A guitar tuner's housing carries the string post and, square to it, a worm shaft. Distances run from the post's axis and the headstock's back.

- Headstock: 13 to 16 mm thick, 10 mm hole with broken edges. One 3 mm deep blind hole allowed; no wood screws.
- Bushing from the front: M8 x 0.75, shank 10 mm long, 0.8 mm washer.
- Post: 4.97 mm journal, shoulder 2 mm in front; end play up to 0.15 mm.
- Wheel: 10.5 mm across, 2.5 to 6.5 mm behind; front recess 6.6 mm across, 0.8 mm deep.
- Worm shaft: axis 7.5 mm aside, 4.5 mm behind. Far journal 6.47 mm, stem 4.47 mm; thrust face at 7 mm, for a washer 6.2 mm across and 0.5 mm thick, and friction washer's seat at 15.7 mm, both towards the button.
- Back closed by a pressed-in cup, 12.78 mm across.
- Loads: 0.45 N m about the post, 100 N along the worm.
- Depth behind the wood: 12 mm at most.
- Sweat; bright finish; 300,000 a year, cheaply.

Two crossed bearings, a thread and a closed pocket in one cheap piece call for zinc die casting, with only seats, bores and thread cut afterwards. Chrome plating resists sweat. The parting lies on the mounting face, with 1 degree of draft outside, 0.5 on the collar and 2 in the pocket. The neck is round and would lock in the die, so a slide forms it and draws off towards the button.

The collar is 9.85 mm across and 10.3 mm long, so it stays inside 13 mm wood. Its 7 mm of thread gives the bushing about 3.5 mm of grip on the thickest headstock.

A boss carries the post's 5 mm bore into the wheel's recess. It ends 3.2 mm behind the wood, where the recess floor is at 3.3 mm: 0.1 mm of end play.

The worm's bore is 6.5 mm and open at the far end, so the shaft goes in stem first. A 2 mm pin, 9 mm from the post, takes up to 450 / 9 = 50 N and stops the housing turning. The thinnest wall, 0.62 mm, is between cap seat and worm bore.

The part in FreeCAD (millimetres):

```python
"""Housing."""

import FreeCAD as App
import Part
from FreeCAD import Vector
from math import cos, radians, sin, tan

MODULE = 0.5
TEETH = 18
SHIFT = 0.5  # keeps the contact off the sharply curved foot of the wheel's flanks
WORM_PITCH_D = 5.5
WHEEL_W = 4
WHEEL_PITCH_D = MODULE * TEETH
CENTRES = (WHEEL_PITCH_D + WORM_PITCH_D) / 2 + SHIFT * MODULE
END_PLAY = 0.1
DRIVE_D = 4.5
CHAMFER = 0.2
DRAFT = 1
EDGE_R, ROOT_R, BLEND_R = 0.4, 0.3, 0.25
DRUM_R, DRUM_DEPTH = 7.6, 9.5
WORM_X, WORM_Y = -CENTRES, -4.5
BARREL_R = 4.3
NECK_R, NECK_TOP = 3.3, 15.7
COLLAR_D, COLLAR_L, COLLAR_DRAFT = 9.85, 10.3, 0.5  # plated, it enters the standard 10 mm headstock hole
BUSHING_D, BUSHING_PITCH, BUSHING_DEPTH, BUSHING_MOUTH_D = 8, 0.75, 7, 8.2
COLLAR_FLOOR = 2
JOURNAL_D = 5
POCKET_D, POCKET_FLOOR, CORE_DRAFT = 11.5, -1.7, 2
BOSS_D = 6.3  # carries the post's bearing on into the wheel's recess, and is the wheel's thrust face
WORM_BORE_D, WASHER_SEAT_D, WASHER_SEAT_L, STEP_Z = 6.5, 6.3, 0.6, 7
PIN_D, PIN_L, PIN_X = 2, 2, -9  # enters the headstock and stops the housing turning
WHEEL_RECESS = 0.8
WHEEL_SEAT = WORM_Y + WHEEL_W / 2 - WHEEL_RECESS
BOSS_Y = WHEEL_SEAT + END_PLAY
CAP_SEAT_D = 12.7
CAP_LEAD_IN = 0.15
CAP_SEAT_DEPTH = 1.3


def slope(angle):
    return tan(radians(angle))


def rounded_face(corners):
    """Face of a polygon given as (point, corner radius) pairs; the first corner is sharp."""
    first = corners[0][0]
    points = [point for point, radius in corners] + [first]
    edges, last = [], first
    for i, (point, radius) in enumerate(corners[1:], 1):
        if radius == 0:
            edges.append(Part.makeLine(last, point))
            last = point
            continue
        back = (points[i - 1] - point).normalize()
        ahead = (points[i + 1] - point).normalize()
        half = back.getAngle(ahead) / 2
        start = point + back * (radius / tan(half))
        middle = point + (back + ahead).normalize() * (radius / sin(half) - radius)
        end = point + ahead * (radius / tan(half))
        edges += [Part.makeLine(last, start), Part.Arc(start, middle, end).toShape()]
        last = end
    edges.append(Part.makeLine(last, first))
    return Part.Face(Part.Wire(edges))


def housing_outside():
    """Gear case, neck, drum, collar and pin; all but the neck are drafted both ways from the mounting face."""
    back = WORM_Y - BARREL_R
    web_r, ring_r = DRUM_R + back * slope(DRAFT), DRUM_R - DRUM_DEPTH * slope(DRAFT)
    side = WORM_X - BARREL_R / cos(radians(DRAFT))
    # Gear case, rounded about the worm; its outer side runs straight to the mounting face
    z = -DRUM_R - 1
    barrel = Part.makeCircle(BARREL_R, Vector(WORM_X, WORM_Y, z), Vector(0, 0, 1), 180 + DRAFT, 270)
    sides = Part.makePolygon([
        Vector(WORM_X, back, z),
        Vector(0, back, z),
        Vector(0, 0, z),
        Vector(side + WORM_Y * slope(DRAFT), 0, z),
        Vector(WORM_X - BARREL_R * cos(radians(DRAFT)), WORM_Y - BARREL_R * sin(radians(DRAFT)), z),
    ])
    plan = Part.Face(Part.Wire(sides.Edges + [barrel]))
    elevation = rounded_face([
        (Vector(0, 0, DRUM_R), 0),
        (Vector(0, back, web_r), EDGE_R),
        (Vector(0, back, -web_r), 0),
        (Vector(0, 0, -DRUM_R), 0),
    ])
    case = plan.extrude(Vector(0, 0, -2 * z)).common(elevation.extrude(Vector(2 * WORM_X, 0, 0)))
    bottom = min(case.Faces, key=lambda face: face.CenterOfMass.z)
    case = case.makeFillet(
        EDGE_R, [edge for edge in bottom.Edges if max(edge.CenterOfMass.x, edge.CenterOfMass.y) < -1]
    )
    # Neck
    neck = Part.makeCylinder(BARREL_R, 1, Vector(WORM_X, WORM_Y, DRUM_R - 1)).fuse(
        Part.makeCone(BARREL_R, NECK_R, NECK_TOP - DRUM_R, Vector(WORM_X, WORM_Y, DRUM_R))
    )
    # Drum and collar
    collar_end_r = COLLAR_D / 2 - COLLAR_L * slope(COLLAR_DRAFT)
    profile = rounded_face([
        (Vector(0, -DRUM_DEPTH, 0), 0),
        (Vector(ring_r, -DRUM_DEPTH, 0), EDGE_R),
        (Vector(DRUM_R, 0, 0), 0),
        (Vector(COLLAR_D / 2, 0, 0), ROOT_R),
        (Vector(collar_end_r + CHAMFER * sin(radians(COLLAR_DRAFT)),
                COLLAR_L - CHAMFER * cos(radians(COLLAR_DRAFT)), 0), 0),
        (Vector(collar_end_r - CHAMFER, COLLAR_L, 0), 0),
        (Vector(0, COLLAR_L, 0), 0),
    ])
    drum = profile.revolve(Vector(0, 0, 0), Vector(0, 1, 0), 360)
    body = case.fuse(neck).fuse(drum)
    body = body.makeFillet(
        BLEND_R,
        [edge for edge in body.Edges
         if isinstance(edge.Curve, Part.Circle) and abs(edge.CenterOfMass.y - back) < 0.001],
    )
    # Locating pin
    pin = Part.makeCone(
        PIN_D / 2, PIN_D / 2 - PIN_L * slope(CORE_DRAFT), PIN_L, Vector(PIN_X, 0, 0), Vector(0, 1, 0)
    )
    return body.fuse(pin)


def gear_pocket(boss_y=BOSS_Y):
    """The cored room for the wheel, with the thrust boss on its floor."""
    floor_r = POCKET_D / 2 - (DRUM_DEPTH + POCKET_FLOOR) * slope(CORE_DRAFT)
    boss_r = BOSS_D / 2 + (POCKET_FLOOR - boss_y) * slope(CORE_DRAFT)
    section = rounded_face([
        (Vector(0, -DRUM_DEPTH, 0), 0),
        (Vector(POCKET_D / 2, -DRUM_DEPTH, 0), 0),
        (Vector(floor_r, POCKET_FLOOR, 0), EDGE_R),
        (Vector(boss_r, POCKET_FLOOR, 0), EDGE_R),
        (Vector(BOSS_D / 2, boss_y, 0), 0),
        (Vector(0, boss_y, 0), 0),
    ])
    return section.revolve(Vector(0, 0, 0), Vector(0, 1, 0), 360)


housing = housing_outside().cut(gear_pocket())

core_r = (BUSHING_D - BUSHING_PITCH) / 2
bores = Part.makePolygon([Vector(r, y, 0) for r, y in (
    # Cap seat with its lead-in, and the post's bearing
    (0, -DRUM_DEPTH),
    (CAP_SEAT_D / 2 + CAP_LEAD_IN, -DRUM_DEPTH),
    (CAP_SEAT_D / 2, -DRUM_DEPTH + CAP_LEAD_IN),
    (CAP_SEAT_D / 2, -DRUM_DEPTH + CAP_SEAT_DEPTH),
    (JOURNAL_D / 2, -DRUM_DEPTH + CAP_SEAT_DEPTH),
    # Bushing thread and its core hole, with lead-ins for the bushing and the post
    (JOURNAL_D / 2, COLLAR_FLOOR - CHAMFER),
    (JOURNAL_D / 2 + CHAMFER, COLLAR_FLOOR),
    (core_r, COLLAR_FLOOR),
    (core_r, COLLAR_L - BUSHING_DEPTH),
    (BUSHING_D / 2, COLLAR_L - BUSHING_DEPTH),
    (BUSHING_D / 2, COLLAR_L - (BUSHING_MOUTH_D - BUSHING_D) / 2),
    (BUSHING_MOUTH_D / 2, COLLAR_L),
    (0, COLLAR_L),
    (0, -DRUM_DEPTH),
)])
housing = housing.cut(Part.Face(bores).revolve(Vector(0, 0, 0), Vector(0, 1, 0), 360))

# Worm bore, thrust washer's seat and the stem's bearing
for diameter, top in ((WORM_BORE_D, STEP_Z - WASHER_SEAT_L), (WASHER_SEAT_D, STEP_Z), (DRIVE_D, NECK_TOP)):
    housing = housing.cut(Part.makeCylinder(diameter / 2, DRUM_R + top, Vector(WORM_X, WORM_Y, -DRUM_R)))

result = housing.removeSplitter()
Part.show(result)
```
